On the side of a robot's elbow, a 6 mm thick steel plate carries valves and a junction box. A cable leaves the box across the plate's front edge and, when it sags, must not rub on that cut edge.
- The edge is 270 mm long, including its R8 corners.
- Two M5 threads in the plate, 17 mm in from the edge and 180 mm apart.
- The cable leaves 66 mm above the plate's face. Its gland ends 32 mm in from the edge.
- It must bear being leaned on with 100 N.
- Oil mist and constant small movement.
- 800 a year.

A rail along the edge is enough, and standard aluminium angle already has the shape. I saw 240 mm of 50 × 30 × 3 mm angle and drill two 5.5 mm holes.

The 50 mm leg stands flush with the plate's edge. The cable passes above it and, if it sags, rests on the rail's top instead of the plate. The 30 mm foot points inward and stops 2 mm short of the gland's end. At 240 mm the rail covers most of the edge and stays clear of the rounded corners.

A 100 N push at the top, spread along the length, bends the 3 mm leg to about 13 MPa. The top is what the cable touches, so the piece is tumbled to take the sharpness off its edges.

CAD program (CadQuery, mm):

```python
"""Hose guide."""

import cadquery as cq

CLEARANCE = {3: 3.4, 4: 4.5, 5: 5.5, 6: 6.6, 8: 9, 10: 11, 12: 13.5, 16: 17.5}

GUIDE = (30, 50, 3)
GUIDE_LONG = 240
GUIDE_BOLTS = [(17, -90), (17, 90)]

foot, high, wall = GUIDE
guide = (
    cq.Workplane("XZ")
    .polyline([(0, 0), (0, high), (wall, high), (wall, wall), (foot, wall), (foot, 0)])
    .close()
    .extrude(GUIDE_LONG / 2, both=True)
    # screw holes
    .copyWorkplane(cq.Workplane("XY", origin=(0, 0, wall)))
    .pushPoints(GUIDE_BOLTS)
    .hole(CLEARANCE[5])
)

result = guide
```
